Each of two actuators that tilt a landing deck ends at a pin 38 mm above this part, which ties the pin and a tripod leg to a 4 mm sheet floor. Taking the point under the pin as zero, the fork for the pin has two lugs, each 5 mm thick and 32 mm long, with 20 mm between them. The leg, a 25 mm tube closed by this part, comes down at 45° with its axis 43 mm further in. When a person sits on the deck's far edge the actuator pulls upwards with 2.8 kN. The tripod must come off for engine work. Two a year, outdoors.

Leg and fork share one plate, so much of the actuator's pull and the leg's push cancel here before they reach the thin floor.

The plate is 110 × 90 mm, laser cut from 6 mm S235. Its middle lies 23 mm inwards of the pin, which puts leg and fork about evenly on either side. The slanted tube covers 35 mm of the plate, and 9 mm stays free before the lugs for the weld.

Four 6.6 mm holes, 86 × 52 mm apart, take M6 screws, so the tripod unbolts. The two rows lie 13.5 mm outside the middles of the lugs. Half the pull, 1.4 kN, at that distance bends the plate to about 100 MPa over the lugs' 32 mm length.

A fifth hole, under the leg's axis, vents the tube during welding. The corners are rounded to 12 mm.

CAD program (CadQuery, mm):

```python
"""Actuator foot. The origin is the middle of its underside, 23 mm inwards of the pin; x points outwards, z up. LEG_LANDS and ACTUATOR_FOOT_R count outwards from the deck's pivot."""

import cadquery as cq

SIDES = (-1, 1)  # both ways along an axis
CLEAR = {3: 3.4, 4: 4.5, 5: 5.5, 6: 6.6, 8: 9, 10: 11}  # clearance holes, ISO 273 medium
LEG_LANDS = 285
FOOT_T, FOOT_EDGE, FOOT_SCREW = 6, 12, 6
ACTUATOR_FOOT = (110, 90, 86, 52)
ACTUATOR_FOOT_R = 305


def corners(w, h):
    """The four corners of a w x h pattern about the origin."""
    return [(i * w / 2, j * h / 2) for i in SIDES for j in SIDES]


def foot_holes(foot):
    return corners(*foot[2:])


result = (
    cq.Workplane("XY")
    .box(*ACTUATOR_FOOT[:2], FOOT_T, centered=(True, True, False))
    .edges("|Z")
    .fillet(FOOT_EDGE)
    .faces(">Z")
    .workplane(origin=(0, 0, FOOT_T))
    .pushPoints(foot_holes(ACTUATOR_FOOT) + [(LEG_LANDS - ACTUATOR_FOOT_R, 0)])  # the last one vents the leg
    .hole(CLEAR[FOOT_SCREW])
)
```
